A small instrument has a case in two halves: a shell of 1.2 mm mild steel that carries everything, and a base that closes it. This part gives each closing screw something to hold in.

- Datum: the shell's inner face. The base's wall stands square to it, and its screw hole is centred 6.3 mm from that face.
- The base's wall is 1.2 mm thick and its hole is 4 mm. An M3 x 6 screw comes from outside, and is undone at every repair.
- The part sits on the shell's inner face and against the inside of the base's wall.
- It must stay on the shell when the base is off, with nothing standing out on the shell's outside. The shell is coated afterwards.
- Load: 22 N along the screw, the whole instrument hanging on one of them.
- 4000 a year.

The part joins two faces at right angles, so it is an angle: a foot on the shell and a leg behind the base's wall. I make it from the shell's own 1.2 mm DC01, laser cut and bent, so that it can be spot welded and coated with the shell. The foot is 9.5 mm long, and leaves 7 mm of flat beyond the bend for the weld.

Sheet of 1.2 mm holds little more than two turns of M3, too few for a screw that is undone often. The leg therefore has a 4.2 mm hole for a clinch nut, 6.3 mm above the foot's underside. The hole's edge is only 1.8 mm from the bend, which could pull it oval, so it is drilled after bending. The leg is 11.5 mm high, which leaves 3.1 mm of metal above the hole.

With a width of 12 mm, 22 N at 5.1 mm above the foot bends the leg to about 39 MPa.

CAD program (build123d, mm):

```python
"""Case bracket. Spot-welded angle for a case screw: the foot lies on z = 0, the leg's outer face on x = 0"""

from build123d import *

SHEET, BEND_R = 1.2, 1.2
CASE_SCREW_OFF = 7.5
BRACKET_W, BRACKET_FOOT, BRACKET_LEG = 12, 9.5, 11.5
CLINCH_M3_HOLE = 4.2
WAYS = {"+X": (1, 0, 0), "-X": (-1, 0, 0), "+Y": (0, 1, 0), "-Y": (0, -1, 0), "+Z": (0, 0, 1), "-Z": (0, 0, -1)}


def facing(point, way, x_dir=None):
    """The place at point whose z points that way."""
    way = Vector(WAYS.get(way, way) if isinstance(way, str) else way)
    return Plane(point, x_dir=x_dir or ((0, 1, 0) if abs(way.X) > 0.9 else (1, 0, 0)), z_dir=way).location


def folded(outer, inner, thickness, radius):
    """The section of a bent sheet between two runs of points, with its bends."""
    with BuildSketch() as section:
        with BuildLine():
            FilletPolyline(*outer, radius=radius + thickness)
            FilletPolyline(*inner, radius=radius)
            Line(outer[0], inner[0])
            Line(outer[-1], inner[-1])
        make_face()
    return section.sketch


section = folded([(BRACKET_FOOT, 0), (0, 0), (0, BRACKET_LEG)], [(BRACKET_FOOT, SHEET), (SHEET, SHEET), (SHEET, BRACKET_LEG)], SHEET, BEND_R)
with BuildPart() as bracket:
    extrude(Plane.XZ * section, amount=BRACKET_W / 2, both=True)
    with Locations(facing((0, 0, CASE_SCREW_OFF - SHEET), "-X")):
        Hole(CLINCH_M3_HOLE / 2, SHEET)

result = bracket.part
```
